- Closes the front of a robot forearm's roll drive and holds its shaft seal.
- Datum: front face of the drive's round housing, 114 mm across with a 92.4 mm bore.
- The seal is 75 × 90 × 6 mm and runs on a 75 mm neck that turns ±170°.
- An 84 mm collar on that neck turns 9.5 mm in front of the datum. Screw heads inside the housing come to 5.5 mm behind it.
- The housing has six M3 threads on a 104 mm circle. Midway between them, six M4 screws pass through to hold the whole drive to the arm, at about 4 kN each.
- The joint's zero is set with a 3 mm gauge pin from outside, 75° clockwise from one M3, seen from the front.
- Dust and hose water; 300 a year. Metal-to-metal joints are closed with flange sealant, and the screws are set with a sealing thread lock; neither is drawn.

Everything here is round and concentric, so I turn it from 6061 bar and drill it afterwards. It's 8 mm thick, which leaves 1.5 mm to the turning collar. A 2 mm spigot centres it in the housing bore and stays 3.5 mm short of the screw heads behind.

The seal's seat is 6 mm deep and flush with the front. Behind it the bore drops to 82 mm, which backs up the seal and clears the 75 mm neck by 3.5 mm.

All twelve heads are let in. The M4 counterbores are 4 mm deep, so 4 mm of metal carries each clamp load. Under a 7 mm head with a 4.5 mm hole, 4 kN makes about 177 MPa, which 6061-T6 bears. The M3 screws hold the ring while the drive is still on the bench. A blind 3 mm hole in the rim takes the gauge pin.

The part in CadQuery (millimetres):

```python
"""Seal ring."""

import cadquery as cq

LEAD_IN = 0.5
WIDE_PLAY = 0.12
ZERO_MARK = (3, 2)  # two holes, one on each link, stand in line at an axis' zero and take the pins of the setting gauge
CLEAR = {3: 3.4, 4: 4.5, 5: 5.5, 6: 6.6, 8: 9}
ROLL_R = 57
ROLL_BORE = 92.4
RING_T = 8
RING_PCD = 104
J4_SEAL = (75, 90, 6)
J4_MARK = -75
RING_SINK = 4

pilot = (ROLL_BORE - WIDE_PLAY) / 2  # the radius of a spigot that slides into that bore
seat_r = J4_SEAL[1] / 2
seat_z = RING_T - J4_SEAL[2]

piece = (
    cq.Workplane("XZ")
    .polyline([
        (41, -2),
        (pilot - LEAD_IN, -2),
        (pilot, -2 + LEAD_IN),
        (pilot, 0),
        (ROLL_R, 0),
        (ROLL_R, RING_T - LEAD_IN),
        (ROLL_R - LEAD_IN, RING_T),
        (seat_r + LEAD_IN, RING_T),
        (seat_r, RING_T - LEAD_IN),
        (seat_r, seat_z),
        (41, seat_z),
    ])
    .close()
    .revolve(360, (0, 0), (0, 1))
)

# the J4 drive lies on six evenly spaced screws that come through from the seal ring
piece = (
    piece.faces(">Z").workplane(origin=(0, 0, RING_T))
    .polarArray(RING_PCD / 2, 0, 360, 6)
    .cboreHole(CLEAR[3], 6, 3)
    .faces(">Z").workplane(origin=(0, 0, RING_T))
    .polarArray(RING_PCD / 2, 30, 360, 6)
    .cboreHole(CLEAR[4], 7.5, RING_SINK)
)

# the zero mark ends in the drill's point
mark_d, mark_depth = ZERO_MARK
zero_mark = (
    cq.Workplane("XZ", origin=(0, 0, RING_T / 2))
    .polyline([
        (ROLL_R + LEAD_IN, 0),
        (ROLL_R + LEAD_IN, mark_d / 2),
        (ROLL_R - mark_depth, mark_d / 2),
        (ROLL_R - mark_depth - 0.3 * mark_d, 0),
    ])
    .close()
    .revolve(360, (0, 0), (1, 0))
    .rotate((0, 0, 0), (0, 0, 1), J4_MARK)
)

result = piece.cut(zero_mark)
```
